- Holds the foot of an outdoor box's front cover. It is undone by hand, without a tool, whenever the box is serviced.
- Datum: the cover's front face, on the screw's axis.
- Cover: aluminium sheet 1.5 mm thick with a 7 mm hole, which may sit 0.5 mm off centre. It is painted, but its back is masked where it meets the lip of the box's floor. The screw must clamp it flat there, metal to metal, which earths it.
- Nut: M6, fixed behind the cover. Its thread runs from 6.5 to 13.5 mm behind the datum, with a 7 mm clear bore ahead of it.
- Padlock tab: its edge is 19 mm to one side of the axis and it sticks out 14.5 mm.
- Load: fingers tighten it with about 1 N m.
- Rain, -30 to 40 °C, for 20 years.
- 3,000 a year.

Fingers have to give 1 N m, so the head is a knurled disc 19 mm across and 4 mm thick. It clears the padlock tab by 9.5 mm. A neck 9 mm long holds it off the cover, which leaves room for fingertips behind the rim.

The neck is 10 mm thick and its end is the clamping shoulder. Even with the 7 mm hole 0.5 mm off centre, the shoulder still overlaps the sheet by 1 mm.

Below the shoulder the screw is 14 mm long, which engages nearly all of the nut's 7 mm of thread. The first 2 mm are relieved to 4.6 mm, which gives the threading tool room beside the shoulder. That is the weakest section: 1 N m clamps with about 1 / (0.2 x 0.006) = 830 N, or 50 MPa on 16.6 mm².

Stainless 303 resists the rain without a coating that would wear off, and it cuts freely. Everything is turned from bar in one chucking.

CAD program (CadQuery, mm):

```python
"""Thumbscrew. M6, with a knurled head, whose rim is drawn plain here; the neck's shoulder clamps the cover."""

import cadquery as cq

THUMB_D = 19
THUMB_HEAD = 4
THUMB_NECK_D = 10
THUMB_NECK = 9
THUMB_L = 14
THUMB_THREAD = 6
THUMB_RELIEF_D = 4.6
THUMB_RELIEF = 2
THUMB_EDGE = 0.6
THUMB_BLEND = 2

head, neck, top, edge = THUMB_D / 2, THUMB_NECK_D / 2, THUMB_NECK + THUMB_HEAD, THUMB_EDGE
crest, root = THUMB_THREAD / 2, THUMB_RELIEF_D / 2

screw = (
    cq.Workplane("XZ")
    .moveTo(0, -THUMB_L)
    .lineTo(root, -THUMB_L)
    .lineTo(crest, crest - root - THUMB_L)
    .lineTo(crest, -THUMB_RELIEF)
    .lineTo(root, -THUMB_RELIEF)
    .lineTo(root, 0)
    .lineTo(neck, 0)
    .lineTo(neck, THUMB_NECK - THUMB_BLEND)
    .tangentArcPoint((neck + THUMB_BLEND, THUMB_NECK), relative=False)
    .lineTo(head - edge, THUMB_NECK)
    .lineTo(head, THUMB_NECK + edge)
    .lineTo(head, top - edge)
    .lineTo(head - edge, top)
    .lineTo(0, top)
    .close()
    .revolve(360, (0, 0, 0), (0, 1, 0))
)

result = screw
```
